We need the piece that joins two sandwich walls of a satellite body along an inside corner. The walls meet at 90 degrees, and the corner runs 2,440 mm between two end decks. Other corner joints take up the last 50 mm at each deck.

Measure from the inside corner line and its mid-length. Each wall has six bushes 28 mm from the corner, at ±225, ±675 and ±1,125 mm. M5 screws come through them from outside and reach 8 to 9 mm past the wall's inner face. The walls must come off again for repair.

At launch allow 1.8 kN on any screw. Cable bundles turn through the same corner, 20 mm off both walls. It works in vacuum. Four per satellite, 20 a year.

The cables rule out a solid bar in the corner, so this is an angle: 50 × 50 × 8 mm in 6061-T6, which lies flat on both walls and stays well inside the 20 mm. It is sawn from stock and needs no tool beyond a drill jig.

At 2,330 mm long it ends 5 mm short of the neighbouring joints at each end.

Both legs are tapped M5 at the six stations, so the wall screws need no nuts that nobody could reach once the body is closed. The 8 mm leg gives 1.6 diameters of thread. The two rows can share stations because the screw tips stop about 9 mm in, far from the other row at 28 mm.

A 1.8 kN pull acts 20 mm from the root of the leg. Spread over 48 mm of length, it gives 36,000 / (48 × 8² / 6) = 70 MPa, against a yield of about 276 MPa.

The part in CadQuery (millimetres):

```python
"""Long cleat."""

import cadquery as cq

CLEAT_LEG, CLEAT_T, CLEAT_ROW, CLEAT_END = 50, 8, 28, 40
CLEAT_SCREWS = 6  # in each leg
CLEAT_LENGTH = 2330

leg, t = CLEAT_LEG, CLEAT_T
pitch = (CLEAT_LENGTH - 2 * CLEAT_END) / (CLEAT_SCREWS - 1)


def bores(plane, depth):
    """A row of screw holes along x, drawn on one of the cleat's outer faces."""
    return (
        cq.Workplane(plane)
        .center(0, CLEAT_ROW)
        .rarray(pitch, 1, CLEAT_SCREWS, 1)
        .circle(5 / 2)
        .extrude(depth)
    )


cleat = (
    cq.Workplane("YZ")
    .polyline([(0, 0), (leg, 0), (leg, t), (t, t), (t, leg), (0, leg)])
    .close()
    .extrude(CLEAT_LENGTH / 2, both=True)
    .cut(bores("XY", t))
    .cut(bores("XZ", -t))
)

result = cleat
```
